- A robot's turret needs a hard stop at both ends of its turn. This piece rides on the turret and strikes a fixed, buffered pin.
- Datum: the turn axis, and the face in which the pin stands (height 0).
- Pin: 22 mm, at a radius of 170 mm, in a buffer of 32 mm that reaches from 0 to 42 mm. It stands opposite the piece's middle position. The turret must turn 170° each way before contact.
- Turret: cast aluminium. An upright slot, 25.1 mm wide, has its floor at a radius of 148 mm and its mouth at 160 mm. It is open at the turret's lower edge, at 50 mm, and ends at 112 mm with 5.5 mm corner radii. Two M10 threads lie in its floor at 64 and 94 mm.
- The fixed housing below reaches up to 2 mm, and higher only inside a radius of 145 mm.
- Load: 1,225 N m about the axis, from either side.
- 400 a year.

At a radius of 170 mm the blow is 1,225/0.17 = 7.2 kN. Two screws should not take that in shear, so the piece fills the slot and the slot's walls take it.

A plain bar does this: 25 × 30 mm cold-drawn flat in S355, sawn to 100 mm and drilled twice for M10. Drawn to h11, it is 24.87 to 25 mm wide and enters the slot; a hot-rolled flat can be half a millimetre too wide. With 25 mm of width, contact comes (12.5 + 16) mm before the pin's centre, which is 9.7°, so the turret gets 170.3° each way.

It reaches from 5 to 105 mm in height. Below, it clears the housing by 3 mm and covers most of the buffer. Above, it ends before the slot's corner radii begin, so its corners can stay square.

The push acts about 27 mm below the turret's edge: 7,200 × 27/(30 × 25²/6) = 62 MPa. The aluminium walls see a peak of about 75 MPa over 55 mm of height and 12 mm of depth.

The part in CadQuery (millimetres):

```python
"""Stop dog. The origin lies on the slot's floor, at a radius of 148 and 79 above the face in which the pin stands; y points up and z outward.
DOG_FACE counts its height, 207, from the fixed housing's underside, which lies 128 below the pin's face."""

import cadquery as cq

THREADS = {10: (1.5, 8.5, 11, 18)}

DOG = (25, 30, -74, 26)
DOG_SCREWS = [(0, -15), (0, 15)]

width, t, start, end = DOG

result = (
    cq.Workplane("XY")
    .center(0, (start + end) / 2)
    .rect(width, end - start)
    .extrude(t)
    .faces(">Z")
    .workplane(origin=(0, 0, t))
    .pushPoints(DOG_SCREWS)
    .hole(THREADS[10][2])
)
```
